- Connects one end of a linear actuator to a pair of steel ears; the same pin serves both ends.
- Ears: each 5 thick, 29 apart inside, up to 0.8 more after welding; 10.2 holes in soft steel.
- Actuator eye: 10.2 bore, 25 to 28 wide, with a 6.2 slot in its middle.
- On the outer face of one ear an M4 screw, with a head 7 across and 4 high, stands 9.5 from the pin's axis. It may be used to stop rotation.
- Load: 6 kN across the pin when the actuator stalls, 2.4 kN in normal lifting. The eye turns some degrees with each lift.
- A fitter must be able to take the pin out with hand tools, inside a cramped frame.
- 600 a year.

Soft ears would wear if the pin turned in them, so all movement has to happen in the actuator's eye. The M4 screw beside the hole does that job: a round notch, 7.4 mm wide, is milled into the pin's 16 mm head and lies against the screw's head.

The shank is ground to 9.97 mm over its whole length, with no press fit, so it slides in and out by hand. A circlip groove at 39.8 mm covers both ears, the 29 mm gap and the 0.8 mm of welding spread. Pliers are enough to release it.

At stall each ear carries 3 kN. The force reaches the pin about 9.2 mm inside the ear's middle, at the narrower eye, so bending gives 27.6 N m over 98 mm3, or 280 MPa. Case-hardened 16MnCr5 carries this and gives the eye a hard surface to turn on. The pin is turned, notched, hardened and then ground.

The model, in FreeCAD:

```python
"""Eye pin. It slides in by hand. A screw's head lies in its notch, so that it turns in the actuator's eye and not in the soft ears."""

import math
import FreeCAD as App
import Part
from FreeCAD import Vector


def tan(degrees):
    return math.tan(math.radians(degrees))


LEAD_IN = 0.5
CENTRE_DEPTH = 2
MID_T = 5
PIN_PLAY = 0.03
PIN_PRESS = 0.03
PIN_HEAD = 3
PIN_COLLAR = 3
PIN_TIP = 1.5
WELDED_PLAY = 0.8
GROOVE_D = {10: 9.6, 12: 11.5, 20: 19}
GROOVE_W = 1.1
FORK_GAP = 29
EYE_D = 10
EYE_GRIP, KEEPER_AT, KEEPER_NOTCH = FORK_GAP + 2 * MID_T + WELDED_PLAY, 9.5, 7.4


def centre_hole(z):
    """For the lathe's and the grinder's centre, in an end that faces down."""
    return Part.makeCone(CENTRE_DEPTH * tan(30), 0, CENTRE_DEPTH, Vector(0, 0, z))


def pin(d, grip, seat=0):
    """A headed pin with a circlip groove; its head stands on z = 0, and the first `seat` of its shank is a press fit."""
    run = (d - PIN_PLAY) / 2
    length = grip + GROOVE_W + PIN_TIP
    head = Part.makeCylinder(d / 2 + PIN_COLLAR, PIN_HEAD)
    shank = Part.makeCylinder(run, length, Vector(0, 0, -length))
    part = head.fuse(shank).removeSplitter()
    rims = sorted([e for e in part.Edges if isinstance(e.Curve, Part.Circle)],
                  key=lambda e: e.CenterOfMass.z)
    part = part.makeChamfer(LEAD_IN, [rims[0], rims[-1]])
    if seat:
        press = Part.makeCylinder((d + PIN_PRESS) / 2, seat, Vector(0, 0, -seat))
        part = part.fuse(press).removeSplitter()
    for z in (-grip, 0):  # for the circlip, and the grinding wheel's run-out
        base = Vector(0, 0, z - GROOVE_W)
        groove = Part.makeCylinder(d / 2 + 1, GROOVE_W, base).cut(
            Part.makeCylinder(GROOVE_D[d] / 2, GROOVE_W, base))
        part = part.cut(groove)
    if grip > 2.5 * d:
        part = part.cut(centre_hole(-length))
    return part


notch = Part.makeCylinder(KEEPER_NOTCH / 2, PIN_HEAD, Vector(KEEPER_AT, 0, 0))

result = pin(EYE_D, EYE_GRIP).cut(notch).removeSplitter()
Part.show(result)
```
